To move a grinder's table by hand, the operator pushes a handwheel 16 mm inward against a spring, which slides this shaft and its pinion into mesh with a rack, and then turns it with up to 150 N on a handle at 86 mm radius. Measured rearward from the front face of the housing, bronze bushes of 20 mm bore stand at 0 to 30 and 232 to 262 mm, and at rest the pinion (16 mm bore, 36 mm long, with a 5 mm cross hole 26 mm from its front face) touches the rear bush. In front of that face the wheel's hub, bored 16 mm with a flat 6 mm from the axis, reaches from 30 to 52 mm, the spring round the shaft is 21.8 mm inside, way oil and coolant are present, and 300 shafts are made a year.

The shaft passes 150 N x 0.086 m = 12.9 N m from wheel to pinion, and it has to slide as well as turn. I turn it from C45.

The 19.95 mm journal runs through both bushes and on to 30 mm in front of the housing. Pushed in by 16 mm, it still starts 14 mm ahead of the front bush.

Both ends step down to 15.98 mm. The shaft can then enter from the front, and the pinion goes on from behind, against a shoulder, with a pin through the 5 mm hole. The pinion is also the stop at rest, so no collar is needed.

In front, a flat 6 mm from the axis drives the wheel. That seat is 21.5 mm long against the hub's 22 mm, so a nut on the M10 end clamps the hub and doesn't bottom on the shaft.

The part in build123d (millimetres):

```python
"""Pinion shaft."""

import math
from build123d import *

ADD = Mode.ADD
CUT = Mode.SUBTRACT
WAYS = {"+x": (1, 0, 0), "-x": (-1, 0, 0), "+y": (0, 1, 0), "-y": (0, -1, 0), "+z": (0, 0, 1), "-z": (0, 0, -1)}


def both(size):
    return -size, size


def rect(u, v, r=0):
    """An outline is a list of corners (u, v), or (u, v, radius)."""
    return [(u[0], v[0], r), (u[1], v[0], r), (u[1], v[1], r), (u[0], v[1], r)]


DRIVE_FLAT = (6, (-51.5, -30))
SECTION_PLANES = {"x": Plane.YZ, "y": Plane.XZ, "z": Plane.XY}


def section_plane(axis, level):
    return SECTION_PLANES[axis].offset(-level if axis == "y" else level)


def outline(points, plane=Plane.XY):
    with BuildSketch(plane) as sketch:
        Polygon(*[corner[:2] for corner in points], align=None)
        for radius in sorted({corner[2] for corner in points if corner[2:] and corner[2]}):
            rounded = [corner[:2] for corner in points if corner[2:] == (radius,)]
            fillet([vertex for vertex in sketch.vertices() if any(math.dist((vertex.X, vertex.Y), corner) < 1e-4 for corner in rounded)], radius)
    return sketch.sketch


def prism(axis, points, span, mode=ADD):
    extrude(outline(points, section_plane(axis, min(span))), abs(span[1] - span[0]), dir=WAYS["+" + axis], mode=mode)


def block(x, y, z, mode=ADD, r=0):
    prism("z", rect(x, y, r), z, mode)


def pattern(axis, span, spots, mode, shape, *sizes, **more):
    with BuildSketch(section_plane(axis, min(span))) as sketch:
        with Locations(*(spots if isinstance(spots, list) else [spots])):
            shape(*sizes, **more)
    extrude(sketch.sketch, abs(span[1] - span[0]), dir=WAYS["+" + axis], mode=mode)


def rod(axis, d, span, spots=(0, 0), mode=ADD):
    pattern(axis, span, spots, mode, Circle, d / 2)


def bore(axis, d, span, spots=(0, 0)):
    rod(axis, d, span, spots, CUT)


def turned(points, mode=ADD):
    """A half section of (radius, z), revolved about z."""
    revolve(outline(points, Plane.XZ), Axis.Z, mode=mode)


def stepped(start, *steps, hole=0, ends=(0, 0), mode=ADD):
    """A shaft along z from start, in steps of (diameter, end); ends: its two chamfers."""
    levels = [start, *[end for _, end in steps]]
    skin = [(d / 2, z) for (d, end), begin in zip(steps, levels) for z in (begin, end)]
    (r0, z0), (r1, z1) = skin[0], skin[-1]
    first = [(r0 - ends[0], z0), (r0, z0 + ends[0])] if ends[0] else skin[:1]
    last = [(r1, z1 - ends[1]), (r1 - ends[1], z1)] if ends[1] else skin[-1:]
    turned([(hole / 2, z0), *first, *skin[1:-1], *last, (hole / 2, z1)], mode)


with BuildPart() as piece:
    stepped(-64, (10, -54.5), (7.8, -51.5), (15.98, -30), (19.95, 262), (15.98, 298), ends=(1, 1))
    block(both(8), (DRIVE_FLAT[0], 8), DRIVE_FLAT[1], CUT)
    bore("y", 5, both(15), (0, 288))

result = piece.part
```
